Four of these in each console, 400 a year, hold a formed plastic liner at a fixed distance in front of a 2 mm steel tray. The gap from the tray's front to the liner's back is 66.5 mm, of which a rubber washer, 14 mm across and 3 mm thick, fills 2.5 mm when squeezed; an M4 × 10 screw comes through the tray from behind, and an M4 × 12 through the liner's 2.5 mm wall from the front, both on the same axis. A knock on the cabinet can put 50 N sideways on the liner's end of one post, indoors and dry.

The gap less the squeezed washer leaves 64 mm, which fixes the length. The diameter is free, and the knock decides it: 50 N × 64 mm = 3.2 N m tries to tip the post on the tray. Less its chamfer, a 12 mm foot resists over a radius of 5.5 mm, so the screw must clamp with about 580 N, which an M4 does easily. Twelve millimetres also stays inside the 14 mm washer.

Round 6061 bar needs only its ends faced, drilled and tapped in the lathe. Each end has 11 mm of full M4 thread, where the screws reach in 8 and 7 mm, so neither bottoms. The edges have a 0.5 mm chamfer, which spares the washer. Both ends are alike, so the fitter cannot put a post in the wrong way round.

The model, in build123d:

```python
"""Liner post."""

import functools
import math
from collections import namedtuple
from build123d import *

Z = Vector(0, 0, 1)
CUT = Mode.SUBTRACT
Bore = namedtuple("Bore", "at along d depth kind", defaults=["through"])  # kind: through, blind, flat, sunk, seat, ream, ream blind, tap, tap blind
PITCH = {3: 0.5, 4: 0.7, 5: 0.8, 6: 1, 8: 1.25, 12: 1.75}
TAP_DRILL = {3: 2.5, 4: 3.3, 5: 4.2, 6: 5, 8: 6.8, 12: 10.2}
CLEAR = {3: 3.4, 4: 4.5, 5: 5.5, 6: 6.6, 8: 9}
SUNK_HEAD = 2.24  # ISO 10642, times d
LEAD_IN = 0.3
SPINE_D = 34
SPINE_X = -96
SPINE_FRONT = SPINE_X + SPINE_D / 2
BAY_BACK = -8
LINER_WALL = 2.5
WASHER_T = 3
TRAY_T = 2
LINER_POST_L = BAY_BACK - LINER_WALL - WASHER_T + 0.5 - SPINE_FRONT - TRAY_T
LINER_POST_HOLES = [Bore((0, 0, 0), Z, 4, 11, "tap blind"), Bore((0, 0, LINER_POST_L), -Z, 4, 11, "tap blind")]


def peg(d, at, along, length, mode=Mode.ADD):
    add(Solid.make_cylinder(d / 2, length, Plane(at, z_dir=along)), mode=mode)


def turned(*profile, at=Plane.XY):
    """The solid that a profile of (radius, z) sweeps about z."""
    return at * Solid.revolve(Face(Wire.make_polygon([(r, 0, z) for r, z in profile])), 360, Axis.Z)


def point_depth(d):
    return d / 2 / math.tan(math.radians(59))


def drill(holes):
    """Sinks each Bore: blind ones end in the drill's point, and a blind thread has three pitches of core hole beyond it."""
    tools = []
    for hole in holes:
        r, deep = hole.d / 2, hole.depth
        if hole.kind == "tap blind":
            core, end = TAP_DRILL[hole.d] / 2, deep + 3 * PITCH[hole.d]
            profile = [(r, -1), (r, deep), (core, deep), (core, end), (0, end + point_depth(2 * core))]
        elif hole.kind == "ream blind":
            profile = [(r, -1), (r, deep), (r - 0.1, deep), (r - 0.1, deep + 0.7), (0, deep + 0.7 + point_depth(hole.d - 0.2))]
        elif hole.kind == "blind":
            profile = [(r, -1), (r, deep), (0, deep + point_depth(hole.d))]
        elif hole.kind == "sunk":
            head, r = SUNK_HEAD * r, CLEAR[hole.d] / 2
            profile = [(head, -1), (head, 0), (r, head - r), (r, deep + 1), (0, deep + 1)]
        else:
            end = deep + (hole.kind not in ("flat", "seat"))
            profile = [(r, -1), (r, end), (0, end)]
        if "ream" in hole.kind or hole.kind == "seat":
            profile[:1] = [(r + LEAD_IN, -1), (r + LEAD_IN, 0), (r, LEAD_IN)]
        tools.append(turned((0, -1), *profile, at=Plane(hole.at, z_dir=hole.along)))
    add(tools, mode=CUT)


@functools.cache
def make_pin(d, length, edge=0.3):
    """A round bar that stands on z = 0, with both end edges chamfered."""
    with BuildPart() as pin:
        peg(d, (0, 0, 0), Z, length)
        chamfer(pin.edges().filter_by(GeomType.CIRCLE), edge)
    return pin.part


with BuildPart() as post:
    add(make_pin(12, LINER_POST_L, 0.5))
    drill(LINER_POST_HOLES)

result = post.part
```
